Needed: the middle housing of a small servo motor, between its front and rear bearing shields.

- Length between the shields: 78.
- Stator 68 outside and 60 long, bonded in the middle. Its heat leaves through this part, and 10 N m of peak torque react on it.
- Each shield centres in the same 68 bore with a spigot 3 long.
- Four M3 tie screws run the whole length at (±33, ±17) from the axis.
- Four M5 mounting screws stand at (±30, ±30) in the front shield. Their 8.5 mm heads and the key must pass along the outside.
- The outside must stay within a 76 square.
- 600 a year, all alike.

The section is the same from end to end and 600 a year are needed, so an extruded profile in 6063-T6 pays for its die. It is sawn to length, faced, and bored to 68 in one pass, which lines up both shields and the stator. Aluminium also leads the heat out.

The profile is a 76 square with a notch at each corner for the mounting screws. The notch's flanks lie 24 from the centre lines. A sharp inner corner would then be 33.9 from the axis and break into the 34 mm radius of the bore. A 5.5 mm fillet leaves 2.2 mm of wall there, and still clears the screw heads.

The tie screws' holes are extruded too, at 3.6 mm, which spares drilling 78 mm deep. They leave 1.3 mm to the bore. The sides are 4 mm thick, and 2.5 under a shallow panel along each.

CAD program (FreeCAD, mm):

```python
"""Small motor housing."""

import math
import FreeCAD as App
import Part
from FreeCAD import Vector


def four(u, v):
    return [(u, v), (-u, v), (-u, -v), (u, -v)]


# z = 0 is the mounting face, the shaft looks to +z
square = 76
flat = 48
panel = (22, 1.5)  # width, depth of the recess along each side
tie = (33, 17)
lengths = (12, 78)  # front shield, housing
stator_d = 68
lead = 0.5

TIE_WAY = 3.6  # the tie screws' holes in the housing are left as extruded


def outline(corners):
    """A flat face through corners (u, v, radius)."""
    points, edges, ends = [Vector(u, v, 0) for u, v, _ in corners], [], []
    for k, p in enumerate(points):
        back = (points[k - 1] - p).normalize()
        on = (points[(k + 1) % len(points)] - p).normalize()
        radius, half = corners[k][2], back.getAngle(on) / 2
        reach = radius / math.tan(half)
        middle = p + (back + on).normalize() * (radius / math.sin(half) - radius)
        ends.append((p + back * reach, middle, p + on * reach))
    for (start, middle, end), following in zip(ends, ends[1:] + ends[:1]):
        edges.append(Part.Arc(start, middle, end).toShape())
        edges.append(Part.LineSegment(end, following[0]).toShape())
    return Part.Face(Part.Wire(edges))


def motor_outline():
    """A cross with a notch for each mounting screw; the housing has a sunk panel along each side."""
    half, notch, (width, depth) = square / 2, flat / 2, panel
    side = [
        (half, -notch, 2),
        (half, -width / 2, 0.5),
        (half - depth, depth - width / 2, 0.5),
        (half - depth, width / 2 - depth, 0.5),
        (half, width / 2, 0.5),
        (half, notch, 2),
        (notch, notch, 5.5),
    ]
    return [(u * c - v * s, u * s + v * c, r) for c, s in ((1, 0), (0, 1), (-1, 0), (0, -1)) for u, v, r in side]


front = -lengths[0]
rear = front - lengths[1]
length = front - rear

housing = outline(motor_outline())
housing.translate(Vector(0, 0, rear))
housing = housing.extrude(Vector(0, 0, length))

for u, v in four(*tie):
    housing = housing.cut(Part.makeCylinder(TIE_WAY / 2, length, Vector(u, v, rear)))

# The stator's bore, with a lead-in at each end
r = stator_d / 2
housing = housing.cut(Part.makeCylinder(r, length, Vector(0, 0, rear)))
housing = housing.cut(Part.makeCone(r + lead, r, lead, Vector(0, 0, rear)))
housing = housing.cut(Part.makeCone(r, r + lead, lead, Vector(0, 0, front - lead)))

result = housing
Part.show(result)
```
